The last gear of a model-aircraft servo turns the arm, and heights here start at its underside. A nine-tooth pinion (module 0.7, 25 degrees, shift 0.35), 10.8 mm away and 5.0 high, drives it at 2.33:1. Below, it runs on a fixed journal, 4.6 mm across at its top at 3.8 and drafted half a degree, from which a 2.5 mm sensor shaft with flats 1.7 apart rises to 6.3 and must follow without play; above, a 6 x 10 x 3 mm ball bearing starts at 8.3. Standard arms need a 23-tooth spline, 5.92 across, above 12.1, with a 2.6 mm thread-forming screw. Fixed ribs, reaching down to 5.15 and in to a radius of 5.3, have to stop it 90 degrees either way. The pinion's own wheel, 14.8 across, turns over this gear from 5.0 to 8.1 and comes within 3.4 of its axis. Stall brings 0.47 N m and a 47 N side pull at 14.5, in greased but damp conditions.

Wheel, shaft and spline are one PA6 moulding, so no joint has to carry the torque. In the spline, 0.47 N m gives about 15 MPa of shear round the arm screw's pilot.

The ratio makes 21 teeth. Their face is 4.75 mm, because the mesh carries 62 N and one tooth alone sees about 45 MPa, roughly where damp PA6 yields. Stall therefore has to stay short.

The bore has the journal's own draft and 0.08 mm of play, and its end stands on the journal. Above it, four small ribs grip the sensor's flats 0.06 mm tight, which removes the play that would upset the position reading.

A lug, 2.6 mm wide and 6.4 mm in radius, rises beside the shaft to meet the ribs. The wheel is cored between hub and rim. Three gates sit in wells 0.5 mm deep under it, to fill it evenly and keep their stubs clear.

CAD program (build123d, mm):

```python
"""Output gear."""

from math import acos, cos, pi, radians, sin, tan
from build123d import *

DRAFT, COVER_DRAFT = 0.5, 1.5
EDGE_R, ROOT_R = 0.4, 0.25
LEAD_IN = 0.3
SEAT_PLAY = 0.1
CRUSH_R = 0.3
STAGE_4 = (0.7, 9, 21, 0.35, 0.1, 0.03)
PRESSURE_ANGLE = 25
WHEEL_TOOTH = (1.05, 1.1)
JOURNAL_PLAY = 0.08
END_PLAY = 0.15
GEAR_GAP = 0.25
FIRST_FACE = 0.9
SECOND_FACE = 1.5
OUTPUT_FACE = 4.75
FIRST_Z = 20.6
SECOND_Z = FIRST_Z + FIRST_FACE + GEAR_GAP
THIRD_Z = OUTPUT_Z = SECOND_Z + SECOND_FACE + GEAR_GAP
GATES, GATE_START, WELL_D, WELL_DRAFT = 3, 60, 2.0, 15
OUTPUT_GATE_RING = 4.0
WELL_DEPTH = 0.5
OUTPUT_TOP = 40.0
SPLINE_TEETH, SPLINE_D, SPLINE_ROOT_D, SPLINE_Z = 23, 5.92, 5.46, 35.0
SPLINE_GROOVE, SPLINE_FLOOR = 0.6, 0.15
ARM_PILOT_D, ARM_PILOT_DEPTH = 2.2, 8.8  # for the arm's 2.6 mm thread-forming screw
OUTPUT_HUB_D, OUTPUT_RIM_D, OUTPUT_WEB, SHOULDER_D = 7.2, 9.8, 2.0, 6.4
LUG_W, LUG_R, LUG_H = 2.6, 6.4, 3.1  # meets the cover's stop ribs at 90 degrees either way
BEARING_BORE = 6.0
BEARING_W = 3.0
BEARING_Z = 31.8
JOURNAL_D = 4.6
JOURNAL_TOP = 27.3
SOCKET_DEPTH, SOCKET_PLAY = 2.8, 0.2
SOCKET_CRUSH, SOCKET_RIB_PITCH = 0.06, 1.2  # four ribs grip the potentiometer's flats: no backlash, and 12 N to push on
POT_SHAFT_D = 2.5
POT_FLATS = 1.7
UP = (Align.CENTER, Align.CENTER, Align.MIN)
DOWN = (Align.CENTER, Align.CENTER, Align.MAX)


def level(z):
    return Plane.XY.offset(z)


def lean(height):
    """How far a wall with the least draft leans over its height."""
    return height * tan(radians(DRAFT))


def lead_in(x, y, z, d, way, size=LEAD_IN):
    """Chamfers the mouth of a hole that runs from z upward (way 1) or downward (way -1)."""
    with Locations(Location((x, y, z), (0 if way > 0 else 180, 0, 0))):
        Cone(d / 2 + size, d / 2 - size, 2 * size, align=UP, mode=Mode.SUBTRACT)


def toothed(z, module, teeth, shift, backlash, tooth, phase):
    """Involute teeth with full-round roots, thinned by half the pair's backlash; phase is the first tooth's angle, in pitches."""
    addendum, dedendum = tooth
    pressure, pitch_r, step = radians(PRESSURE_ANGLE), module * teeth / 2, 2 * pi / teeth
    base_r, tip_r, root_r = pitch_r * cos(pressure), pitch_r + module * (shift + addendum), pitch_r + module * (shift - dedendum)
    foot_r = max(base_r, root_r + 0.35 * module)
    radii = [foot_r + (tip_r - foot_r) * (k / 4) ** 1.5 for k in range(5)]
    half = (pi / 2 + 2 * shift * tan(pressure) - backlash / 2 / module) / teeth + tan(pressure) - pressure
    flank = [(r, half - tan(acos(base_r / r)) + acos(base_r / r)) for r in radii]
    with BuildSketch(level(z)) as outline:
        with BuildLine():
            for k in range(teeth):
                middle = (k + phase) * step
                rising = [polar(r, middle - angle) for r, angle in flank]
                falling = [polar(r, middle + angle) for r, angle in reversed(flank)]
                Spline(rising)
                ThreePointArc(rising[-1], polar(tip_r, middle), falling[0])
                Spline(falling)
                ThreePointArc(falling[-1], polar(root_r, middle + step / 2), polar(foot_r, middle + step - flank[0][1]))
        make_face()
    return outline.sketch


def polar(r, angle):
    return r * cos(angle), r * sin(angle)


def wheel_outline(stage, z=0.0):
    module, _, teeth, _, shift, backlash = stage
    return toothed(z, module, teeth, shift, backlash, WHEEL_TOOTH, 0 if teeth % 2 else 0.5)


def web_recess(hub_d, rim_d, floor, top):
    """The section of the ring that is cored out of a wheel between hub and rim."""
    slant = (top - floor) * tan(radians(COVER_DRAFT))
    with BuildSketch(Plane.XZ) as recess:
        Polygon((hub_d / 2 + slant, floor), (rim_d / 2 - slant, floor), (rim_d / 2, top), (hub_d / 2, top), align=None)
        fillet(recess.vertices().group_by(Axis.Y)[0], LEAD_IN)
    return recess.sketch


def gate_wells(ring, depth):
    """Sinks the pin gates into a wheel's underside."""
    with BuildPart(mode=Mode.PRIVATE) as wells:
        with BuildSketch():
            with PolarLocations(ring, GATES, GATE_START):
                Circle(WELL_D / 2)
        extrude(amount=depth, taper=WELL_DRAFT)
        fillet(wells.edges().group_by(Axis.Z)[-1], ROOT_R)
    add(wells.part, mode=Mode.SUBTRACT)


top, shoulder = OUTPUT_TOP - OUTPUT_Z, BEARING_Z - END_PLAY - OUTPUT_Z
neck, socket = SPLINE_Z - OUTPUT_Z, JOURNAL_TOP - OUTPUT_Z
with BuildPart() as gear:
    # Wheel, cored from above, with its stop lug
    extrude(wheel_outline(STAGE_4), amount=OUTPUT_FACE)
    revolve(web_recess(OUTPUT_HUB_D, OUTPUT_RIM_D, OUTPUT_WEB, OUTPUT_FACE), axis=Axis.Z, mode=Mode.SUBTRACT)
    with BuildSketch(level(OUTPUT_WEB)):
        Rectangle(LUG_R, LUG_W, align=(Align.MIN, Align.CENTER))
    extrude(amount=OUTPUT_FACE + LUG_H - OUTPUT_WEB, taper=DRAFT)
    # Shoulder, bearing seat and spline
    with BuildSketch(Plane.XZ):
        Polygon((0, OUTPUT_FACE), (SHOULDER_D / 2 + lean(shoulder - OUTPUT_FACE), OUTPUT_FACE), (SHOULDER_D / 2, shoulder), (BEARING_BORE / 2, shoulder),
                (BEARING_BORE / 2, shoulder + BEARING_W), (SPLINE_D / 2 + 0.02, neck), (0, neck), align=None)
    revolve(axis=Axis.Z)
    with BuildPart():
        with BuildSketch(level(neck)):
            Circle(SPLINE_D / 2)
            with PolarLocations(SPLINE_ROOT_D / 2, SPLINE_TEETH):
                depth = (SPLINE_D - SPLINE_ROOT_D) / 2
                Polygon((0, -SPLINE_FLOOR / 2), (depth, -SPLINE_GROOVE / 2), (depth, SPLINE_GROOVE / 2), (0, SPLINE_FLOOR / 2), align=None, mode=Mode.SUBTRACT)
        extrude(amount=top - neck, taper=DRAFT)
        with Locations((0, 0, top)):
            crown_r = SPLINE_D / 2 - EDGE_R
            Cone(crown_r + top, crown_r, top, align=DOWN, mode=Mode.INTERSECT)
    with Locations((0, 0, top)):
        Cone(ARM_PILOT_D / 2 - lean(ARM_PILOT_DEPTH), ARM_PILOT_D / 2, ARM_PILOT_DEPTH, align=DOWN, mode=Mode.SUBTRACT)
    lead_in(0, 0, top, ARM_PILOT_D, -1, EDGE_R)
    # Bore that runs and stands on the journal, and the socket for the potentiometer's flats
    bore_r = (JOURNAL_D + JOURNAL_PLAY) / 2
    Cone(bore_r + lean(socket), bore_r, socket, align=UP, mode=Mode.SUBTRACT)
    lead_in(0, 0, 0, 2 * (bore_r + lean(socket)), 1, 0.2)
    with BuildSketch(level(socket)):
        Circle((POT_SHAFT_D + SOCKET_PLAY) / 2)
        Rectangle(POT_FLATS + SEAT_PLAY, JOURNAL_D, mode=Mode.INTERSECT)
        with GridLocations(POT_FLATS - SOCKET_CRUSH + 2 * CRUSH_R, SOCKET_RIB_PITCH, 2, 2):
            Circle(CRUSH_R, mode=Mode.SUBTRACT)
    extrude(amount=SOCKET_DEPTH, mode=Mode.SUBTRACT)
    lead_in(0, 0, socket, POT_SHAFT_D - LEAD_IN, 1)
    gate_wells(OUTPUT_GATE_RING, WELL_DEPTH)

result = gear.part
```
